A small wiper clears dust and drops from the flat camera window of an inspection robot, swinging 80 degrees to and fro. The blade is bonded under a straight arm 5 mm wide, which reaches from 8 to 63 mm from the wiper's shaft and runs 3 mm above the glass. A leaf spring presses the arm down with about 1 N. The glass, 31.8 mm across, lies between 22 and 54 mm from the shaft, flush in a wider metal ring. Air is up to 45 C, damp and dusty, and the blade rests pressed down between strokes. The yearly need is 150.

A stiff strip would scrape on one stroke and chatter on the other. The lip has to trail in both directions, so the section needs a hinge.

I cut the blade from extruded EPDM, which stands damp and weather and gives the same section along its whole length.

- The back is 4 mm wide and 0.7 mm thick, a flat face for the bond that stays inside the arm's width.
- Below it a neck only 0.5 mm thick and 0.5 mm high lets the lip tip over at each stroke.
- Shoulders 2 mm wide under the neck meet the back after about 30 degrees and stop the lip from folding flat.
- The lip narrows to 0.4 mm at the glass, which gathers the 1 N on a thin line. The whole section is 3 mm high, as the arm's height asks.
- At 52 mm long it covers the glass with 8 mm or more to spare at each end, so its ends stay off the glass.

CAD program (FreeCAD, mm):

```python
"""Wiper blade. It runs along y, with its middle at y = 0, 36 mm from the wiper's shaft; z = 0 is the back, bonded under the arm, and the glass is z = -3."""

import FreeCAD as App
import Part
from FreeCAD import Vector

BLADE_L = 52
BLADE_H = 3
BLADE_HALF = [(2, 0), (2, -0.7), (0.25, -0.7), (0.25, -1.2), (1, -1.2), (1, -1.5), (0.3, -2), (0.2, -BLADE_H)]  # a thin neck lets the lip tip over at each stroke
BLADE_SECTION = [(-x, z) for x, z in BLADE_HALF] + BLADE_HALF[::-1]

points = [Vector(x, -BLADE_L / 2, z) for x, z in BLADE_SECTION]
profile = Part.Face(Part.makePolygon(points + points[:1]))
blade = profile.extrude(Vector(0, BLADE_L, 0))

result = blade
Part.show(result)
```
